A hinged arm on a small wire-stripping machine swings about this pin, through roughly 11 degrees in all, each time thick wire passes or the gap is reset.

Count from the middle of the hinge, along its axis. The fixed lug reaches 11 to each side and has a reamed hole of 10.00 mm. An M4 set screw comes down on the pin at the middle. The arm's two oil-soaked bronze bushes, bored 10.02, lie from 11.55 to 21.55 on each side. The arm's outer faces are at 23.5, and nothing may stand out of them, because a hood is only 2 mm away.

The pin stays still in the lug while the bushes turn on it. It is pushed in from the side and must come out again for service. Belt, spring and wire together put at most about 200 N on one bush. The air holds fine copper dust. Yearly need: 500.

This is a plain pin that bronze turns on, held at its middle and removable. C45 bright bar is cut and chamfered, gets its flat milled, and is then ground centreless, since the bushes need a smooth, round surface.

The diameter is 9.97: 0.03 of play in the lug, so that it can be pushed in by hand, and 0.05 in the bushes. A length of 46 carries it through both bushes and leaves each end 0.5 inside the arm's faces. Chamfers of 0.8 lead it in.

The set screw presses on a flat about 0.5 deep and 7 long. The flat stops the pin from turning or sliding, and a burr raised by the screw stays below the ground surface, so the pin can still be drawn out.

Strength is ample. From the middle of a bush to the lug is 5.55, so 200 x 5.55 = 1,110 N mm, or about 11 MPa.

The model, in build123d:

```python
"""Pivot pin. z runs along it from one end, so the middle of the hinge is at z = 23. The flat faces +X, which is up in the machine."""

from build123d import *

UP = (Align.CENTER, Align.CENTER, Align.MIN)
PIVOT_D = 10
PIN_D, PIN_L = PIVOT_D - 0.03, 46
SHAFT_FLAT, FLAT_W = 0.5, 7                         # under a set screw: depth and width

with BuildPart() as pin:
    Cylinder(PIN_D / 2, PIN_L, align=UP)
    chamfer(pin.edges().filter_by(GeomType.CIRCLE), 0.8)
    with Locations((PIVOT_D / 2 - SHAFT_FLAT, 0, PIN_L / 2)):                         # flat for the set screw
        Box(2, PIVOT_D, FLAT_W, align=(Align.MIN, Align.CENTER, Align.CENTER), mode=Mode.SUBTRACT)

result = pin.part
```
